- Seals a plastic cap on the open end of a robot joint's housing, to IP54.
- The housing is a cylinder of 148 mm outside diameter with a 4 mm wall. Its end is cut off at a slant of 16°, so the seat is an oval.
- The cap stops 1.45 mm above the seat, measured along the cylinder's axis. Six M3 screws inside the housing draw it down.
- Lugs on the cap reach down inside the wall, into seats milled out to 70.6 mm radius. The part must not cover these.
- The cap's rim, above the part, stands out to about 75 mm radius.
- Solvent mist. The cap comes off for service and goes back on.
- Two in each arm, 2,000 a year.

The cap is a light moulding on six small screws, so the gasket must close with little force and forgive an uneven seat. Closed-cell foam does both, and a steel-rule die cuts it flat from sheet. For the solvent mist it must be nitrile foam, since the common EPDM foam swells in hydrocarbon degreasers. Nitrile itself swells in ketones and chlorinated solvents, so the solvent must be known before the foam is ordered.

Seen square to the slanted seat, the housing's circle becomes an ellipse, longer by 1 / cos 16°. The gasket is cut to that shape: 154.6 × 148.6 mm outside and 146.9 × 141.2 mm inside. It therefore lies flat without being stretched.

The inner edge follows the 70.6 mm radius of the lugs' seats, and so leaves them free. The outer edge stands 0.3 mm beyond the housing, still under the cap's rim.

The sheet is 2 mm thick. Across the slant, the 1.45 mm gap is 1.45 × cos 16° = 1.39 mm, so the foam is squeezed by 30%.

The model, in FreeCAD:

```python
"""Shoulder cap gasket, drawn flat as it is cut: its underside, which lies on the slanted seat, is at z = 0, and the seat's slope runs along x."""

import FreeCAD as App
import Part
from FreeCAD import Vector
from math import cos, radians

GASKET_T = 2
LUG_SEAT_WALL = 3.4

radius = 74
rim = (54.5, 16)  # the cap's seat: height on the axis, slant


def gasket_radii(radius):
    return radius + 0.3, radius - LUG_SEAT_WALL


def elliptic_disc(x_radius, y_radius):
    edge = Part.Ellipse(Vector(0, 0, 0), x_radius, y_radius).toShape()
    return Part.Face(Part.Wire([edge])).extrude(Vector(0, 0, GASKET_T))


slant, (outside, inside) = cos(radians(rim[1])), gasket_radii(radius)
gasket = elliptic_disc(outside / slant, outside).cut(elliptic_disc(inside / slant, inside))

result = gasket
Part.show(result)
```
